Background: a 50 kg drone stands on four splayed tubular legs, and each needs a fitting under the frame's flat belly. Datum: the point on the belly where the leg's axis meets it; x outward, y fore and aft.

Requirements:
- Three M4 screws go up into the frame at (0, 30.4), (0, -30.4) and (-30.4, 0).
- A fourth screw's head, 7.6 mm across and 2.2 mm high, already stands at (30.4, 0) and must stay clear.
- The leg is a 22 mm tube leaning 21.5° outward. It starts 12 mm down its axis from the datum, and has a 4.1 mm cross hole along y, 34 mm down.
- A brace along x ties each leg to the one opposite, 257 mm down the axis.
- At rest a front foot bears 180 N, 157 mm outboard of the datum. Landings at 1 m/s bring a multiple of that.
- The leg may be bonded.
- Mud and rain; 400 a year.

Without its brace, a front leg at rest would bend its socket by 180 N × 0.157 m = 28 N m. The brace takes most of that, but less when one skid lands first, so I reckon with the whole. The socket grips 38 mm of tube, so the reactions lie about 25 mm apart and are 1.1 kN each. Landings multiply this, and a plastic socket would creep under the screws, so I choose 6061.

A welded bracket would need its angle trued afterwards. Milled from one block, the angle comes from the fixture: the pad is cut square, the socket on an angle plate, and the flange last.

The flange is 6 mm thick and spreads to the three screws, but ends at x = 19, which clears the fourth screw's head. A pad under it carries the slanted barrel, so the load does not enter the flange at a thin edge. The barrel is 29 mm across with a 22.3 mm bore: 3.35 mm of wall, and 0.15 mm all round for epoxy. A cross bolt 34 mm down backs up the bond.

The model, in OpenSCAD:

```openscad
/* Leg socket. */

$fn = 96;
eps = 0.01;

CLEAR_M4 = 4.5;
LEAD_IN = 0.5;

BLOCK_SCREW = 21.5;
BLOCK_REACH = BLOCK_SCREW * sqrt(2);
BOLT_PLAY = 4.1;
SPLAY = 21.5;
LEG_START = 12;
LEG_SOCKET_D = 29;
LEG_SOCKET_BORE = 22.3;
LEG_SHOULDER = 14;
LEG_MOUTH = 50;
LEG_BOLT = 34;
LEG_FLANGE_T = 6;
LEG_FLANGE_R = 6;
LEG_FLANGE_X = 19;
LEG_FLANGE_Y = 37;
LEG_PAD = [-14, 19, 15.5];
LEG_WAY = 16;
LEG_SCREWS = [[0, -BLOCK_REACH], [0, BLOCK_REACH], [-BLOCK_REACH, 0]];

// A closed outline from its half on the +y side.
function flipped(half) =
    concat(half, [for (i = [len(half) - 1 : -1 : 0]) [half[i][0], -half[i][1]]]);

// Height of the sloping shoulder plane at x.
function shoulder_z(x) = (x * sin(SPLAY) - LEG_SHOULDER) / cos(SPLAY);

// Turns +z down along the leg.
module along_leg() {
    rotate([0, 180 - SPLAY, 0]) children();
}

// Only the corners on the -x side are rounded.
module leg_flange_plan() {
    run_out = LEG_FLANGE_X + 2 * LEG_FLANGE_R;
    intersection() {
        offset(r = LEG_FLANGE_R) offset(delta = -LEG_FLANGE_R)
            polygon(flipped([[run_out, LEG_FLANGE_Y], [-6, LEG_FLANGE_Y], [-37, 6]]));
        translate([LEG_FLANGE_X - 100, -50]) square([100, 100]);
    }
}

// The block under the flange, cut off square to the leg.
module pad() {
    near = LEG_PAD[0];
    far = LEG_PAD[1];
    half = LEG_PAD[2];
    rotate([90, 0, 0])
        linear_extrude(height = 2 * half, center = true)
            polygon([
                [near, 0],
                [near, shoulder_z(near)],
                [far, shoulder_z(far)],
                [far, 0]
            ]);
}

// The way through the flange, the leg's bore and the chamfer at its mouth.
module bore() {
    r = LEG_SOCKET_BORE / 2;
    rotate_extrude()
        polygon([
            [0, -LEG_WAY / 4],
            [LEG_WAY / 2, -LEG_WAY / 4],
            [LEG_WAY / 2, LEG_START],
            [r, LEG_START],
            [r, LEG_MOUTH - LEAD_IN],
            [r + LEAD_IN + eps, LEG_MOUTH + eps],
            [0, LEG_MOUTH + eps]
        ]);
}

difference() {
    union() {
        pad();
        translate([0, 0, -LEG_FLANGE_T])
            linear_extrude(height = LEG_FLANGE_T) leg_flange_plan();
        // The tube starts a little inside the pad.
        along_leg()
            translate([0, 0, LEG_SHOULDER - 1])
                cylinder(d = LEG_SOCKET_D, h = LEG_MOUTH - LEG_SHOULDER + 1);
    }

    along_leg() {
        bore();
        translate([0, 0, LEG_BOLT])
            rotate([90, 0, 0])
                cylinder(d = BOLT_PLAY, h = LEG_SOCKET_D + 2 * eps, center = true);
    }

    for (p = LEG_SCREWS)
        translate([p[0], p[1], -LEG_FLANGE_T - eps])
            cylinder(d = CLEAR_M4, h = LEG_FLANGE_T + 2 * eps);
}
```
